- Closes the assembly opening of an oil-filled gearbox.
- Datum: the output axis, x along it from the upright plane through the motor's axis, y across it; heights from the cover's joint face.
- The joint face spans x = -21.5 to 37 and y = -41.5 to 42. The motor flange stands right beside it at y = -42 and rises about 9 mm above the joint.
- Opening to close: x = -10 to 22.5, y = -38 to 38, less a screw column beyond x = -1, y = 31.
- A gear turns inside, 17 mm below the joint.
- Four M4 screws at (30, 36.5), (-6.5, 36.5), (-15.8, -35), (30, -24).
- The gasket is 1 mm thick, pressed to 0.8 mm, and must stay tight between screws up to 72 mm apart.
- Inside pressure up to 0.26 bar, about 63 N in all; oil inside, hosing outside.
- Yearly need: 4,000.

The pressure is small. The real task is to stay flat on the gasket between widely spaced screws. A plain plate would need to be thick, so I cast a 3.5 mm plate with a lip 8 mm deep that runs round inside the opening. The lip acts as an edge beam. The four screws place the cover, to about 0.3 mm, before the lip can touch. It has about 0.8 mm of room to the housing, stops short of the screw column, and stays 9 mm or more above the gear. Its wall tapers from about 2.9 mm at the root to 1.8 mm at the tip, so it leaves the die.

A380 die casting gives plate, lip and the four screw holes in one shot. Only the joint face is milled, with 0.4 mm of stock, because the gasket needs it flat. A low ridge 14 mm wide runs across the top. Its two ends, up to 2.5 mm high, would drag in the die if they stood square, so they lean 3 degrees, like the plate's edge. The outside is painted.

The model, in FreeCAD:

```python
"""Gear cover."""

import FreeCAD as App
import Part
from FreeCAD import Vector
from math import radians, tan

BLEND = 0.6
STOCK = 0.4  # on cast faces that are machined
FACE_X = 44
CASE_END = 42
FOOT_Y = 44
SUMP_X = (-10, 22.5)
SUMP_Y = 38
COVER_OUTLINE = [(-21.5, -41.5), (31.5, -41.5), (31.5, -31), (37, -24), (37, CASE_END), (-13, CASE_END), (-13, 33), (-16, 28), (-16, -20), (-21.5, -26)]
COVER_SCREWS = [(30, 36.5), (-6.5, 36.5), (-15.8, -35), (30, -24)]
COVER_T, RIDGE_X, RIDGE_W, RIDGE_H = 3.5, 12, 14, 2.5
COVER_LIP = 8


def polygon(points, radius=0, z=0, inset=0):
    """Wire through counterclockwise points, with rounded corners, then moved inward by inset."""
    corners = [Vector(x, y, z) for x, y in points]
    normals = []  # of each side, inward
    for a, b in zip(corners, corners[1:] + corners[:1]):
        d = (b - a).normalize()
        normals.append(Vector(-d.y, d.x, 0))

    if not radius:
        moved = []
        for i, corner in enumerate(corners):
            before, after = normals[i - 1], normals[i]
            moved.append(corner + (before + after) * (inset / (1 + before.dot(after))))
        return Part.makePolygon(moved + moved[:1])

    arcs = []
    for i, corner in enumerate(corners):
        before, after = normals[i - 1], normals[i]
        r = radius if before.cross(after).z > 0 else -radius  # negative at inside corners
        centre = corner + (before + after) * (r / (1 + before.dot(after)))
        middle = (before + after).normalize()
        arcs.append([centre - n * (r - inset) for n in (before, middle, after)])
    edges = []
    for arc, following in zip(arcs, arcs[1:] + arcs[:1]):
        edges.append(Part.Arc(*arc).toShape())
        edges.append(Part.LineSegment(arc[2], following[0]).toShape())
    return Part.Wire(edges)


def rectangle(x0, x1, y0, y1):
    return [(x0, y0), (x1, y0), (x1, y1), (x0, y1)]


def drafted(points, radius, z0, z1, angle, blend=0):
    """Solid over an outline from z0 to z1; it narrows toward z1, where blend rounds its edges."""
    inset = abs(z1 - z0) * tan(radians(angle))
    solid = Part.makeLoft([polygon(points, radius, z0), polygon(points, radius, z1, inset)], True, True)
    if blend:
        solid = solid.makeFillet(blend, [e for e in solid.Edges if abs(e.CenterOfMass.z - z1) < 1e-4])
    return solid


def cored(d, z0, z1, x, y, angle=2):
    """Core for a hole at x, y that narrows from z0 down to z1."""
    return Part.makeCone(d / 2 - (z0 - z1) * tan(radians(angle)), d / 2, z0 - z1, Vector(x, y, z1))


COVER_PILOT = (SUMP_X[0] + 0.4, SUMP_X[1] - 0.4, -SUMP_Y + 0.4, COVER_SCREWS[1][1] - 5.9)  # what the cutter leaves round the lip


def cover_lip(inset):
    """Points and corner radius of the lip's outline."""
    x0, x1, y0, y1 = COVER_PILOT
    return rectangle(x0 + inset, x1 - inset, y0 + inset, y1 - inset), 4 - inset


def gear_cover_casting():
    # ridge over the face gear; its ends lean like the plate's edge, so that they leave the die
    block = drafted(rectangle(RIDGE_X - RIDGE_W, RIDGE_X + RIDGE_W, 1.5 - CASE_END, CASE_END - 0.5), 0, COVER_T, COVER_T + RIDGE_H + 1, 3)
    start = Vector(RIDGE_X - RIDGE_W / 2, CASE_END, COVER_T)
    top = Vector(RIDGE_X, CASE_END, COVER_T + RIDGE_H)
    end = Vector(RIDGE_X + RIDGE_W / 2, CASE_END, COVER_T)
    section = Part.Wire([Part.Arc(start, top, end).toShape(), Part.LineSegment(end, start).toShape()])
    ridge = Part.Face(section).extrude(Vector(0, -2 * CASE_END, 0)).common(block)
    # plate, and a low pad
    plate = drafted(COVER_OUTLINE, 2, -STOCK, COVER_T, 3)
    pad = drafted(rectangle(-2, RIDGE_X - RIDGE_W / 2 + 1, 20, CASE_END - 1), 0, COVER_T, COVER_T + 1, 10)
    # a deep lip keeps it flat on the gasket between the screws
    lip = drafted(*cover_lip(0.4), -STOCK, -COVER_LIP, 3)
    cover = plate.multiFuse([ridge, pad, lip]).removeSplitter()
    cover = cover.cut(drafted(*cover_lip(2.6), -COVER_LIP, 0, 5, blend=BLEND))
    for x, y in COVER_SCREWS:
        cover = cover.cut(cored(4.8, COVER_T, -STOCK, x, y))
    return cover


cover = gear_cover_casting()
joint = Part.makeBox(2 * FACE_X, 2 * FOOT_Y, 1, Vector(-FACE_X, -FOOT_Y, -1))
pilot = Part.Face(polygon(*cover_lip(0), z=-1)).extrude(Vector(0, 0, 1))
cover = cover.cut(joint.cut(pilot)).removeSplitter()

result = cover
Part.show(result)
```
